If the limit switches fail, something solid has to end the tilt of a 90-degree work positioner. Two pieces go on the fixed pedestal and two on the moving box, and they meet in pairs about three degrees beyond each end. Make all four alike: 80 a year.

The pedestal's and the box's steel faces are parallel and 66 mm apart, and neither piece may touch the face opposite. The pairs meet 270 mm from the tilt axis at one end and 350 mm at the other.

The drive can push with 4,000 N m at its peak. At the 350 mm end the load's weight adds 2,200 N m. Contact is at 1 rpm or less. The area is painted and sees dust.

At the 350 mm end the force is 6,200 / 0.35 = 17.7 kN, and at the other 4,000 / 0.27 = 14.8 kN.

A plain block of 40 × 40 × 50 mm takes it. It is sawn from S235 square bar and welded on by its end. Standing 50 mm out in a 66 mm gap, each block leaves 16 mm to the opposite face, and a pair overlaps by 34 mm.

The force acts about 33 mm from the weld. 17,700 × 33 / 10,667 mm³ gives 55 MPa at the root. The faces meet about three degrees out of parallel, so an edge may dent. There is no rubber buffer: at 1 rpm the blow is small, and steel doesn't age or burn from spatter.

The model, in build123d:

```python
"""Tilt stop."""

from functools import cache
from build123d import *

STOP_W = 40
STOP_L = 50


def lay(plane, sketch, start, end, mode=Mode.ADD):
    """Extrudes a sketch that lies in that plane, between two levels of the axis across it."""
    axis = Vector(*(abs(c) for c in plane.z_dir))
    extrude(Pos(axis * start) * plane.location * sketch, end - start, dir=axis, mode=mode)


def plate(length, width, t, radius=0):
    """A rectangle on z = 0, about the origin."""
    with BuildSketch() as s:
        RectangleRounded(length, width, radius) if radius else Rectangle(length, width)
    lay(Plane.XY, s.sketch, 0, t)


@cache
def make_tilt_stop():
    with BuildPart() as p:
        plate(STOP_W, STOP_W, STOP_L)
    return p.part


result = make_tilt_stop()
```
